Through this part, in the middle of a centrifuge's lid, the user sees whether the rotor still turns. With the lid's top surface as datum, the outer shell is 2.5 mm thick with a 32.3 mm hole, and an inner shell's upright tube, 34.4 mm outside and 30.4 mm inside, ends 4.5 mm below the datum; the shells are screwed together after this part is laid in. It is wiped with water and 70% ethanol, should leave no step on top to collect dirt, and is needed 2,000 times a year.

The two shells leave a 2 mm gap between the tube's end and the outer shell's underside, and that gap can hold the window with no screws or glue. A flange 38 mm across and 2 mm thick fills it.

From the flange the middle rises through the hole and ends flush with the lid. It is 32 mm across at the shell's underside and slightly less on top, so it drops into the 32.3 mm hole and centres itself.

Polycarbonate is clear and tough, and moulding gives the polished faces directly. A solid plug 4.5 mm thick would sink and distort the view, so the underside is hollowed and leaves a 2 mm pane with a wall about 2 mm thick round it. The view is about 28 mm wide. The gate goes on the flange, where the shells hide its mark.

CAD program (CadQuery, mm):

```python
"""Window, drawn in its place in the shut lid: the lid's top surface is at z = 220, and z points up."""

import cadquery as cq

LID_WALL = 2.5
LID_TOP_Z = 220
WELL_R = 15.5
WINDOW_Z = 215.5


r, ledge = WELL_R + 0.5, LID_TOP_Z - LID_WALL

result = (
    cq.Workplane("XZ")
    .polyline([(0, LID_TOP_Z), (r - 0.1, LID_TOP_Z), (r, ledge), (r + 3, ledge), (r + 3, WINDOW_Z), (r - 2, WINDOW_Z),
               (r - 2.2, LID_TOP_Z - 2), (0, LID_TOP_Z - 2)])
    .close()
    .revolve(360, (0, 0, 0), (0, 1, 0))
)
```
